This is the louvred front of a cabinet's filter fan: it admits 550 m³/h, sheds splashes and opens downward 90° to reach the filter. Datum: centre of the opening on the wall's face, y up, z to the room. Stay within 360 mm square and z 30.
- Hinge: five 5 mm bars at y −156, z 10.5, pitch 34 mm, 21.6 mm free between lugs. Each has a room-side flat, 14.6 mm wide. Stop blocks face down at y −153.3, up to z 7. If forced when open, the front must come off unbroken.
- Filter box: its flange, 317 mm square and up to z 4, lies inside the front.
- Filter: 278 mm square, top at z 4; press its rim to z 2.5.
- Latch: 24 mm wide, its face from y 115 to 150.5, turns 14° about y 146, z 19.5 in 3.6 mm seats at x ±6 to ±12. Its spring pushes down at y 124. Its hook arm, 12 mm wide, swings down behind and needs a stop at y 138.4 to end the turn.

60,000 a year.

The slats decide the tool. One ABS V0 moulding carries nineteen at 17 mm pitch, counting cap and sill, each rising inward so that water runs out. They stop over 4 mm short of overlapping along the pull, so cavity and core meet on slopes between them and no bay needs a slide. The price is a thin straight line of sight, and splash tests must show whether the filter copes.

Five forks with slotted cheeks ride on the bars. A tongue in each hooks behind its bar by a 0.8 mm barb at the flat, and a slide from below forms these barbs. At 90° the sill's rear edge meets the stop blocks; pushed further, it levers the forks off along their slots.

Ribs at top and bottom press the filter's rim, and the bottom one has gaps to drain. Two 3.5 mm pivots carry the latch, with a shelf under its spring. The front is 323 mm square and 25 mm proud.

The model, in FreeCAD:

```python
"""Grille."""

import math
import FreeCAD as App
import Part
from FreeCAD import Vector

WALL, PLAY = 2, 0.3
DRAFT, SHUT_OFF = 0.6, 3  # degrees
FACE, PROUD, SKIRT_Z = 323, 25, 1.5
SLATS, SLAT_PITCH, CAP_Y, TIP_Z, BOW_R = 19, 17, 150, 24.5, 1050
TIPS = [CAP_Y - SLAT_PITCH * k for k in range(SLATS)]
PANEL = 5.5  # the closed top bay lies this far behind the tips
SLAT_TOP = [(0, 0), (0, 1.5), (PANEL, 7.5), (10, 9.5), (14, 13.5), (6, 16.6)]  # (setback, rise) from the tip
SLAT_UNDER = [(1, -0.8), (6.5, 5.3), (11, 7.4), (13, 9.6), (13, 13)]
CAP_TOP = [(0, 0), (0, 1.5), (3.5, 8), (9, 12.5)]
BORDER = [(162, 6.4), (157, 7.7), (154, 7.7), (149.5, 9), (146.5, 9), (144, 10.5), (140.8, 10.5)]  # (x, z) of its steps
SIDE_RIB_X, SIDE_RIB_W, MIDDLE_RIB_Z, MIDDLE_RIB_TOP = 141.4, 3.2, 14.5, 104
SURROUND_Y, SURROUND_W, SURROUND_LEAN, SURROUND_R, SURROUND_RIM = 121.5, 53, 14, 9, 3.5
BACK_Z, PRESS_Z, PRESS_Y, GRILLE_GATE = 5, 2.5, 138.4, (0, 5)
LATCH_W, LATCH_TOP, LATCH_LIP, LATCH_RISE = 24, 150.5, 115, 1.7
PIVOT_Y = 146
PIVOT_Z = 19.5
PIVOT_D = 3.5
HOOK_W = 12
SHELF_Y = 124
HINGE_Y = -156
HINGE_Z = 10.5
HINGE_D = 5
HINGE_PITCH = 34
HEEL = 2.7
FORK_W, FORK_R, CHEEK_W, LUG_W, TONGUE_W, TONGUE_T, BARB, CATCH_ANGLE = 21, 5.2, 2.6, 3, 13.6, 2.2, 0.8, 45
SHOULDER = HINGE_D / 2 * math.cos(math.radians(CATCH_ANGLE))
BAY = 278
HINGES = [HINGE_PITCH * k for k in range(-2, 3)]
LUGS = [x + side * ((FORK_W + LUG_W) / 2 + PLAY) for x in HINGES for side in (-1, 1)]
ORIGIN, UP = Vector(0, 0, 0), Vector(0, 0, 1)


def outline(points, crown=None):
    """A (y, z) polygon, closed by a line, or by an arc through its crown."""
    points = [Vector(0, y, z) for y, z in points]
    if crown:
        last = Part.Arc(points[-1], Vector(0, *crown), points[0])
    else:
        last = Part.LineSegment(points[-1], points[0])
    return Part.Face(Part.Wire(Part.makePolygon(points).Edges + [last.toShape()]))


def narrowing(z0, z1, angle=DRAFT):
    """How far a drafted wall leans in from z0 to z1."""
    return abs(z1 - z0) * math.tan(math.radians(angle))


def block(w, h, z0, z1, at=(0, 0), angle=DRAFT):
    """A drafted rectangle, w by h at z0."""
    lean = narrowing(z0, z1, angle)
    (low, x0, y0), (high, x1, y1) = sorted([(z0, w / 2, h / 2), (z1, w / 2 - lean, h / 2 - lean)])
    body = Part.makeWedge(-x0, low, -y0, -y1, -x1, x0, high, y0, y1, x1)
    body.rotate(ORIGIN, Vector(1, 0, 0), 90)  # a wedge tapers along y
    return body.translated(Vector(at[0], at[1], 0))


def pin(d, z0, z1, at=(0, 0)):
    """A drafted circle, d across at z0."""
    return Part.makeCone(d / 2, d / 2 - narrowing(z0, z1), abs(z1 - z0), Vector(at[0], at[1], z0), Vector(0, 0, z1 - z0))


def across(section, width, x=0):
    """A (y, z) section drawn along x."""
    return section.translated(Vector(x - width / 2, 0, 0)).extrude(Vector(width, 0, 0))


def bowed(points, rounded=(), r=4):
    """A (setback, y) section swept along the grille's bow. Its corners at the rounded setbacks get the radius r."""
    corners = [Vector(0, y, TIP_Z - s) for s, y in points]
    edges, last = [], corners[-1]
    for k, corner in enumerate(corners):
        if points[k][0] in rounded:
            u = (corners[k - 1] - corner).normalize()
            v = (corners[k + 1] - corner).normalize()
            half = u.getAngle(v) / 2
            start, end = corner + u * (r / math.tan(half)), corner + v * (r / math.tan(half))
            middle = corner + (u + v).normalize() * (r / math.sin(half) - r)
            edges.append(Part.LineSegment(last, start).toShape())
            edges.append(Part.Arc(start, middle, end).toShape())
            last = end
        else:
            edges.append(Part.LineSegment(last, corner).toShape())
            last = corner
    centre, axis = Vector(0, 0, TIP_Z - BOW_R), Vector(0, 1, 0)
    return Part.Face(Part.Wire(edges)).revolve(centre, axis, 20).rotated(centre, axis, -10)


def repeated(shape, tips):
    """The points of one slat at each of these tips, from the lowest up."""
    return [(s, y + rise) for y in reversed(tips) for s, rise in shape]


def surround(inset, z0, z1, angle=DRAFT):
    """The U round the latch, drafted from z0 to z1. It runs out over the grille's top edge."""
    r, length, turn = SURROUND_R - inset, 35, 90 - SURROUND_LEAN
    x = SURROUND_W / 2 - inset - r * math.tan(math.radians(turn / 2))  # centre of the bend
    y = SURROUND_Y + SURROUND_R
    (low, r0), (high, r1) = sorted([(z0, r), (z1, r - narrowing(z0, z1, angle))])
    section = outline([(y - r0, low), (y + length, low), (y + length, high), (y - r1, high)])
    sides = []
    for side, start in ((-1, -90 - turn), (1, -90)):
        centre = Vector(side * x, y, low)
        flank = across(section, length, side * (x + length / 2))
        bend = Part.makeCone(r0, r1, high - low, centre, UP, turn)
        sides += [flank.rotated(centre, UP, side * turn), bend.rotated(centre, UP, start)]
    return across(section, 2 * x).fuse(sides).removeSplitter()


def envelope(z0, z1, r=1):
    """The grille's drafted square, with rounded corners."""
    c, r1 = FACE / 2 - r, r - narrowing(z0, z1)
    slab = across(outline([(-c - r, z0), (c + r, z0), (c + r1, z1), (-c - r1, z1)]), 2 * c)
    corner = Part.makeCone(r, r1, z1 - z0, Vector(c, c, z0), UP, 90)
    corners = [corner.rotated(ORIGIN, UP, 90 * k) for k in range(4)]
    return slab.fuse([slab.rotated(ORIGIN, UP, 90)] + corners).removeSplitter()


def latch_window(z):
    """The window for the latch, from its pivot forward or back to z."""
    top, bottom = LATCH_TOP + LATCH_RISE, LATCH_LIP - 1.5
    return block(LATCH_W + 2 * PLAY, top - bottom, PIVOT_Z, z, (0, (top + bottom) / 2), angle=-DRAFT)


def hinge_fork(x):
    """Two slotted cheeks ride on a bar. The tongue between them hooks behind it, and lets go if the open grille is forced."""
    r, crest, slope = HINGE_D / 2 + 0.1, SHOULDER - BARB, math.radians(CATCH_ANGLE)
    bar = Vector(0, HINGE_Y, HINGE_Z)
    cheek = across(outline([(FORK_R, 0), (FORK_R, 15), (-FORK_R, 15), (-FORK_R, 0)], (0, -FORK_R)), FORK_W + 1, x)
    slot = across(outline([(-r, 0), (-r - 0.1, -6), (r + 0.1, -6), (r, 0)], (0, r)), FORK_W + 2, x)
    catch = [(y, (y * math.cos(slope) - r) / math.sin(slope)) for y in (r, crest)]
    tongue = outline([(r, 15), *catch, (crest, -3.3), (r - 0.4, -5), (r + 1.2, -5), (r + TONGUE_T, -1), (r + TONGUE_T + 0.3, 15)])
    tongue = across(tongue, FORK_W, x).translated(bar).common(block(TONGUE_W, 12, PROUD, 0, (x, HINGE_Y)))
    sides = Part.makeCompound([block(CHEEK_W, 12, PROUD, 0, (x + side * (FORK_W - CHEEK_W) / 2, HINGE_Y)) for side in (-1, 1)])
    return sides.common(cheek.cut(slot).translated(bar)).fuse(tongue)


def tongue_windows(length):
    """The ways from below to the tongues' barbs."""
    low, top = HINGE_Y - length, HINGE_Y + HINGE_D / 2 + 0.6
    behind_sill = bowed([(WALL - 0.1, low), (WALL - 0.1, TIPS[-1] + 0.4), (4.2, top), (PROUD, top), (PROUD, low)])
    return [behind_sill.common(block(TONGUE_W + 0.2, FACE, HINGE_Z - 5.3, PROUD, (x, HINGE_Y), angle=0)) for x in HINGES]


def sill_gaps(length):
    """The sill is open below, to drain and to swing clear of the box's lugs. Its rear edge is the heel that stops the swing."""
    y, edge = HINGE_Y + 1 - length / 2, -FACE / 2
    corners = across(outline([(edge - length, 0), (edge + 3, 0), (edge, 3), (edge - length, 3)]), FACE + length)  # these swing clear of the wall
    return [corners, block(FACE - 2 * WALL - 0.2, length, 0, HINGE_Z - HEEL, (0, y), angle=SHUT_OFF),
            *[block(LUG_W + 2.4, length, 0, HINGE_Z + 4, (x, y - 1.5), angle=SHUT_OFF) for x in LUGS]]


def grille_front():
    """The grille as seen from the room, solid behind."""
    edge = FACE / 2 + 1
    louvre = [(30, -edge), (0, -edge), *repeated(SLAT_TOP, TIPS[1:]), *repeated(CAP_TOP, TIPS[:1]), (30, edge)]
    top_bay = [(PANEL, TIPS[1] + 5), (20, TIPS[1] + 5), (20, CAP_Y + 1), (PANEL, CAP_Y + 1)]  # closed top bay
    # inside the U, on both sides of the latch
    recesses = surround(SURROUND_RIM, PROUD, TIP_Z - PANEL + 0.3).cut([
        block(90, 30, SKIRT_Z, 30, (0, CAP_Y + 14)),
        block(LATCH_W + 2 * WALL + 1.5, 90, SKIRT_Z, 30, (0, CAP_Y))])
    front = surround(-0.7, 8, PROUD, SHUT_OFF)  # the U runs up over the cap as a low band
    front = front.common(across(outline([(110, 0), (edge + 1, 0), (edge + 1, 15.5), (CAP_Y + 8.5, 21.5), (CAP_Y + 2, PROUD), (110, PROUD)]), 90))
    front = front.cut(recesses)
    parts = [bowed(louvre, (3.5, PANEL, 10)), bowed(top_bay)]
    parts.append(block(1.7, MIDDLE_RIB_TOP - TIPS[-1] - 8, BACK_Z, MIDDLE_RIB_Z, (0, (MIDDLE_RIB_TOP + TIPS[-1]) / 2 + 2)))
    parts += [block(1.7, 9, BACK_Z, MIDDLE_RIB_Z - 3, (x, TIPS[-2] - 3)) for x in HINGES if x]  # webs tie the sill to the bottom rib
    for side in (-1, 1):  # stepped borders
        steps = [(BORDER[0][0], 0), *BORDER, (BORDER[-1][0] - 0.6, 0), (BORDER[0][0], 0)]
        border = Part.Face(Part.makePolygon([Vector(side * x, TIPS[1] + WALL, z) for x, z in steps]))
        parts.append(border.extrude(Vector(0, TIPS[-1] - TIPS[1], 0)))
    front = front.fuse(parts).removeSplitter()
    front = front.common(envelope(SKIRT_Z, 30)).cut(latch_window(PROUD + 1))
    return front.fuse(block(LATCH_W + WALL, 1.8, PIVOT_Z, PROUD - WALL, (0, SHELF_Y - 1))).removeSplitter()  # the latch rests on this


inner, back, edge, rib = FACE - 2 * WALL, PANEL + WALL, FACE / 2 + 1, WALL + 0.3
sill = [(40, -edge), (WALL, -edge), (WALL, TIPS[-1] + 0.3)]
cap = [(back, CAP_Y + 1.6), (2.6, CAP_Y + 2), (5.1, CAP_Y + 6.7), (12, edge), (40, edge)]
under_slats = sill + repeated(SLAT_UNDER, TIPS[2:])[1:] + repeated([SLAT_UNDER[0], (back, 5.2)], TIPS[1:2]) + cap
under_border = sill + repeated([(back, 1.6), (3.8, 2), (back, 5.8)], TIPS[1:])[2:] + cap

# the borders and the U let no air in
closed = surround(1.5, 0, 30).cut(block(90, 30, -1, 31, (0, CAP_Y + 10), angle=0))
closed = closed.fuse([block(40, 2 * FACE, 0, 30, (side * (SIDE_RIB_X + 20), 0), angle=0) for side in (-1, 1)])

# the room behind the grille, less its ribs
hollow = bowed(under_slats).cut(closed).fuse(bowed(under_border).common(closed)).removeSplitter()
hollow = hollow.common(block(inner, inner, 0, 30))
ribs = [block(rib, 254, PROUD, BACK_Z, (0, MIDDLE_RIB_TOP + 4 - 127))]
ribs += [block(rib, 10, PROUD, BACK_Z, (x, TIPS[-2] - 3)) for x in HINGES if x]
for side in (-1, 1):
    ribs.append(block(SIDE_RIB_W, FACE, PROUD, 0, (side * SIDE_RIB_X, 0)))
    ribs.append(block(WALL + 1, 46, PROUD, BACK_Z + WALL, (side * (LATCH_W / 2 + 1), MIDDLE_RIB_TOP + 23)))  # latch cheeks
    ribs.append(block(128, rib, PROUD, 0, (side * 70, 1 - PRESS_Y)))  # bottom rib, with gaps that drain
hollow = hollow.cut(ribs).fuse(latch_window(0)).removeSplitter()
hollow = hollow.cut([
    block(2 * SIDE_RIB_X, rib, PROUD, 0, (0, PRESS_Y - 1)),  # top rib, which also stops the latch
    block(LATCH_W + 3, rib, PROUD, BACK_Z - 0.8, (0, SHELF_Y - 1))])  # the leaf's shelf
ledge = block(inner, inner, 0, BACK_Z).cut(block(BAY, BAY, BACK_Z, PRESS_Z))  # both ribs and the slats' ends press the mat's rim on its ledge
hollow = hollow.fuse([ledge] + sill_gaps(12) + tongue_windows(10)).removeSplitter()
hollow = hollow.cut([hinge_fork(x) for x in HINGES])

grille = grille_front().cut(hollow)
details = [pin(4.2, MIDDLE_RIB_Z - 1, SKIRT_Z, GRILLE_GATE)]  # takes the sprue and steadies the mat
r, length = PIVOT_D / 2, (LATCH_W - HOOK_W) / 2
for side in (-1, 1):  # the latch's pivots, square behind for its barb
    pivot = across(outline([(-r, 0), (-r, -r), (r, -r), (r, 0)], (0, r)), length, side * (HOOK_W / 2 + 1 + length / 2))
    details.append(pivot.translated(Vector(0, PIVOT_Y, PIVOT_Z)))

result = grille.fuse(details).removeSplitter()
Part.show(result)
```
